This link joins a welding robot's shoulder to its elbow, 760 mm away. The datum is the shoulder reducer's output face on its axis: x toward the elbow, z across, y inward, right-handed. That output is 160 mm wide, with eighteen M10 in three groups within radius 70. The elbow's output is 106 mm wide, with twelve M8 on an 84 mm circle, its face at y = 33. Each has an 8 mm clocking pin at z = 46. Stop pads meet the link 22° either side of the x axis, at radius 122 to 158 from the shoulder, and at 158° and 216° round the elbow, at radius 98 to 134; angles run from x toward z, and the pads lie at y = 43 to 63 and 70 to 90. Two hose carriers screw on outside at x = 222 and 540, with M6 at z = −69 and 37. The reducers' cases surround the outputs and turn against this link; with their screw heads they are, at the shoulder, 186 mm wide from y = 6 inward and 221 mm from y = 42, at the elbow 130 mm from y = 39 and 159 mm from y = 71. Both reducers take their grease through this link, by a hole in the output 28 mm off the axis at the shoulder and 23 mm at the elbow, and the joints must hold it. At full forward lean the turret's round rim comes near x = 313, y = 55, z = −83. Peak torque is 3,060 N m at the shoulder, 1,030 N m at the elbow. Every kilogram loads the shoulder; 1,500 a year.

A closed box gives the most stiffness for its weight against bending and twist, so the arm is sand cast in A356 round a core. At the waist it is about 136 by 65 mm outside and 110 by 47 mm inside. The core lies 3 mm off the middle and the corners are rounded, so the section modulus is near 110,000 mm³, and even the full shoulder peak makes only 3,060,000 / 110,000 = 28 MPa there.

Screws enter from outside. At the shoulder they sit in 21 mm spot faces wide enough for hardened washers, over 35 mm of metal. Shallow registers centre both outputs, and reamed holes take the clocking pins.

The stop dogs are cast on, at both hubs, which saves joints that a collision would load. The core is supported through two openings in the outer wall, just where the hose carriers later cover them. Draft is 1.2° each way from a parting plane inside the box's depth.

The model, in CadQuery:

```python
"""Lower arm. L marks the shoulder, U the elbow.

The origin is on the shoulder's axis, 153 mm inward of the brief's datum: the shoulder's output face is at y = -153, the elbow's at y = -120.
"""

import math
import cadquery as cq


def polar(radius, angle, about=(0, 0)):
    return about[0] + radius * math.cos(math.radians(angle)), about[1] + radius * math.sin(math.radians(angle))


def circle_of(d, count, start=0, about=(0, 0)):
    return [polar(d / 2, start + 360 * k / count, about) for k in range(count)]


def oblong(u0, u1, v0, v1, r):
    return [(u0 + r, v0 + r, r), (u1 - r, v0 + r, r), (u1 - r, v1 - r, r), (u0 + r, v1 - r, r)]


def rounded(corners):
    """The discs of a polygon (u, v, corner radius)."""
    discs = []
    for before, (u, v, r), after in zip(corners[-1:] + corners[:-1], corners, corners[1:] + corners[:1]):
        a, b = (cq.Vector(p[0] - u, p[1] - v).normalized() for p in (before, after))
        sine = b.cross(a).z
        centre = cq.Vector(u, v) + (a + b) * (r / abs(sine))
        discs.append((centre.x, centre.y, math.copysign(r, sine)))
    return discs


def grown(discs, by):
    return [(u, v, r + by) for u, v, r in discs]


def flank(about, angle, radii):
    """The corners of a stop's face, on a ray."""
    return [(*polar(r, angle, about), 2.5) for r in radii]


def band(discs):
    """For each disc: where the outline meets it, the middle of its arc, and where it leaves."""
    leaves = [math.degrees(math.atan2(b[1] - a[1], b[0] - a[0]) - math.acos((a[2] - b[2]) / math.dist(a[:2], b[:2])))
              for a, b in zip(discs, discs[1:] + discs[:1])]
    arcs = []
    for (u, v, r), start, end in zip(discs, leaves[-1:] + leaves[:-1], leaves):
        wrap = (end - start) % 360 if r > 0 else -((start - end) % 360)
        arcs.append([polar(r, start + wrap * share, (u, v)) for share in (0, 0.5, 1)])
    return arcs


CLEAR = {8: 9, 10: 11}  # ISO 273
DRILL_POINT = 140
DRAFT = 1.2
RING_CORD = 2
RING_DEPTH = 1.5

LOWER_ARM = 760
U_AXIS = (LOWER_ARM, 0)
CENTRE = (0, 0)
SHOULDER_SPOTS = [polar(r, group + a) for group in (62, 182, 302) for r, a in ((70, -37), (64, -18.5), (69.5, 0), (64, 18.5), (70, 37), (47.5, 0))]  # spread for their washers
L_REDUCER = {"body": 186, "height": 66, "output": 160}
U_REDUCER = {"flange": 159, "body": 130, "height": 60, "output": 106}
L_SEAT = -87
L_STOP_RADII = (122, 158)
L_DOG_HALF = 22
ARM_SIDE = [(0, 0, 118), (330, -684, -600), (560, -684, -600), (*U_AXIS, 94), (600, 252, -200), (262, 202, -150)]
ARM_PARTING = -126
ARM_BACK_Y, ARM_LEAN = -184, 2.9  # the outer face: at L, and its slope
ARM_INSIDE = [(-200, -113), (172, -113), (225, -98), (420, -98), (520, -86), (950, -86)]
ARM_COLLAR_Y, RIM_RELIEF = -66, cq.Plane((322, -1, -245), (1, 0, 0), (0, 27, 15))  # hollowed where it passes the turret's rim
SHOULDER_BOSS, SHOULDER_Y = [(0, 0, 111), (176, -70, 18), (176, 30, 18)], -199
ELBOW_BOSS_R, ELBOW_Y = 80, -157
ARM_ROOM = [(135, -168, -122, -90, 69), (185, -166, -120, -84, 55), (265, -162, -107, -68, 42), (420, -154, -107, -68, 42), (600, -145, -96, -75, 42), (655, -142, -96, -78, 49)]
HOSE_Z = -16
HOSE_PADS = ((222, -176), (540, -160))  # x, face
L_OUTPUT_Y = L_SEAT - L_REDUCER["height"]
U_SEAT = -60
U_OUTPUT_Y = U_SEAT - U_REDUCER["height"]
SHOULDER_SINK = 11
OUTPUT_DOWEL_AT = (0, 46)
L_OUTPUT_RING, U_OUTPUT_RING = 72, 62
L_INLET = (-22, 27)  # for grease; it opens into the pocket inside the O-ring
U_STOP_RADII, U_DOG_ANGLES = (98, 134), (158, 216)
L_DOG = rounded(flank(CENTRE, -L_DOG_HALF, L_STOP_RADII) + flank(CENTRE, L_DOG_HALF, L_STOP_RADII[::-1]))
U_DOG = rounded(flank(U_AXIS, U_DOG_ANGLES[0], (86, U_STOP_RADII[1])) + flank(U_AXIS, U_DOG_ANGLES[1], (U_STOP_RADII[1], 86)))
PLANES = {"X": "YZ", "Y": "XZ", "Z": "XY"}


def on(axis, level):
    """The workplane across an axis at a level."""
    return cq.Workplane(PLANES[axis], origin=tuple(level if a == axis else 0 for a in "XYZ"))


def outline(axis, level, discs):
    arcs = band(discs)
    path = on(axis, level).moveTo(*arcs[0][0]).threePointArc(*arcs[0][1:])
    for start, middle, end in arcs[1:]:
        path = path.lineTo(*start).threePointArc(middle, end)
    return path.close()


def round_end(body, start, end, edge):
    return body.faces("<Y" if end < start else ">Y").edges().fillet(edge)


def slab(start, end, discs, draft, edge=0):
    """An outline drawn along Y from start to end; it narrows by the draft, and is rounded at its end (edge)."""
    top = grown(discs, -abs(end - start) * math.tan(math.radians(draft)))
    body = cq.Workplane(obj=cq.Solid.makeLoft([outline("Y", start, discs).val(), outline("Y", end, top).val()], True))
    return round_end(body, start, end, edge) if edge else body


def turned(profile, at=CENTRE):
    """A profile of (diameter, y) revolved about an axis along Y."""
    return (
        cq.Workplane("XY", origin=(at[0], 0, at[1]))
        .polyline([(d / 2, y) for d, y in profile])
        .close()
        .revolve(360, (0, 0, 0), (0, 1, 0))
    )


def rod(start, end, d, at=CENTRE, draft=DRAFT, edge=3):
    tip = d - 2 * abs(end - start) * math.tan(math.radians(draft))
    return round_end(turned([(0, start), (d, start), (tip, end), (0, end)], at), start, end, edge)


def drill_point(d):
    return d / 2 / math.tan(math.radians(DRILL_POINT / 2))


# The outer half, up to the leaning face
lean = math.radians(ARM_LEAN)
back = cq.Plane((0, ARM_BACK_Y, 0), (math.cos(lean), math.sin(lean), 0), (-math.sin(lean), math.cos(lean), 0))
outer = (
    slab(ARM_PARTING, -200, ARM_SIDE, DRAFT)
    .cut(cq.Workplane(back).rect(3000, 1000).extrude(-100))
    .edges()
    .filter(lambda e: max(e.startPoint().y, e.endPoint().y) < ARM_PARTING - 1)
    .fillet(9)
)

# The inner half
inside = rounded([(x, y, 30 if x in (-200, 950) else 80) for x, y in ARM_INSIDE] + [(950, 30, 30), (-200, 30, 30)])
inner = (
    slab(ARM_PARTING, -50, ARM_SIDE, DRAFT)
    .cut(outline("Z", -150, inside).extrude(300))
    .edges()
    .filter(lambda e: min(e.startPoint().y, e.endPoint().y) > ARM_PARTING + 1)
    .fillet(6)
)

arm = (
    outer.union(inner)
    .cut(cq.Workplane(RIM_RELIEF).workplane(offset=-60).circle(200).extrude(120))
    .union(rod(-100, ARM_COLLAR_Y, 186, U_AXIS))
    .union(slab(-116, L_SEAT - 3, L_DOG, DRAFT))
    .union(slab(-92, ARM_COLLAR_Y, U_DOG, DRAFT))
    .union(slab(-168, SHOULDER_Y, SHOULDER_BOSS, 14, 8))
    .union(rod(-138, ELBOW_Y, 2 * ELBOW_BOSS_R, U_AXIS, draft=14, edge=5))
)
for x, y in HOSE_PADS:
    arm = arm.union(slab(y + 14, y, oblong(x - 23, x + 23, HOSE_Z - 63, HOSE_Z + 63, 5), 5))

arm = (
    arm.cut(rod(-90, L_OUTPUT_Y + 3, L_REDUCER["body"] + 14, draft=2))
    .cut(rod(-60, -88, U_REDUCER["flange"] + 8, U_AXIS, draft=2))
    .cut(rod(-80, U_OUTPUT_Y + 3, U_REDUCER["body"] + 12, U_AXIS, draft=2))
)
for at, d in ((CENTRE, 70), *[(at, 30) for at in circle_of(120, 3, 2)]):  # pockets between the screws
    arm = arm.cut(rod(L_OUTPUT_Y + 4, SHOULDER_Y + 12, d, at, draft=3, edge=5))
arm = arm.cut(rod(U_OUTPUT_Y + 4, ARM_PARTING + 1, 58, U_AXIS, draft=3))

# The room inside, with its core holes; a hose plate closes each
room = cq.Workplane(obj=cq.Solid.makeLoft([outline("X", x, oblong(*sizes, 8)).val() for x, *sizes in ARM_ROOM], True))
for x, y in HOSE_PADS:
    core_hole = oblong(x - 14, x + 14, HOSE_Z - 37, HOSE_Z + 37, 10)
    room = room.union(outline("Y", -135, core_hole).extrude(-135 - (y - 8)))
arm = arm.cut(room)

# Output screws
arm = (
    arm.copyWorkplane(on("Y", SHOULDER_Y))
    .pushPoints(SHOULDER_SPOTS)
    .cboreHole(CLEAR[10], 21, SHOULDER_SINK, L_OUTPUT_Y - SHOULDER_Y)
)
arm = (
    arm.copyWorkplane(on("Y", ELBOW_Y))
    .pushPoints(circle_of(84, 12, 15, U_AXIS))
    .cboreHole(CLEAR[8], 17.5, 9, U_OUTPUT_Y - ELBOW_Y)  # a size up, for hardened washers
)

# Grease inlets, M12 and M8
thread_end = SHOULDER_Y + 28
drill_end = thread_end + 2.5 * 1.75
arm = arm.cut(turned([(0, SHOULDER_Y), (12, SHOULDER_Y), (12, thread_end), (10.2, thread_end),
                      (10.2, drill_end), (0, drill_end + drill_point(10.2))], L_INLET))
arm = arm.copyWorkplane(on("Y", ELBOW_Y)).pushPoints([U_AXIS]).hole(8, ARM_PARTING + 1 - ELBOW_Y)

# Output faces: a reamed dowel hole, the register with its lead, and the seat of an O-ring
for y, output, ring, at in ((L_OUTPUT_Y, L_REDUCER["output"], L_OUTPUT_RING, CENTRE),
                            (U_OUTPUT_Y, U_REDUCER["output"], U_OUTPUT_RING, U_AXIS)):
    dowel_at = (at[0] + OUTPUT_DOWEL_AT[0], at[1] + OUTPUT_DOWEL_AT[1])
    seat = ring + 2 * RING_CORD
    arm = arm.cut(turned([(0, y), (8, y), (8, y - 14), (0, y - 14 - drill_point(8))], dowel_at))
    arm = arm.cut(turned([(0, y + 3), (output + 1, y + 3), (output, y + 2.5), (output, y),
                          (seat, y), (seat, y - RING_DEPTH), (0, y - RING_DEPTH)], at))

# Hose plate screws, M6
for x, y in HOSE_PADS:
    arm = arm.copyWorkplane(on("Y", y)).pushPoints([(x, HOSE_Z - 53), (x, HOSE_Z + 53)]).hole(6, 13)

result = arm
```
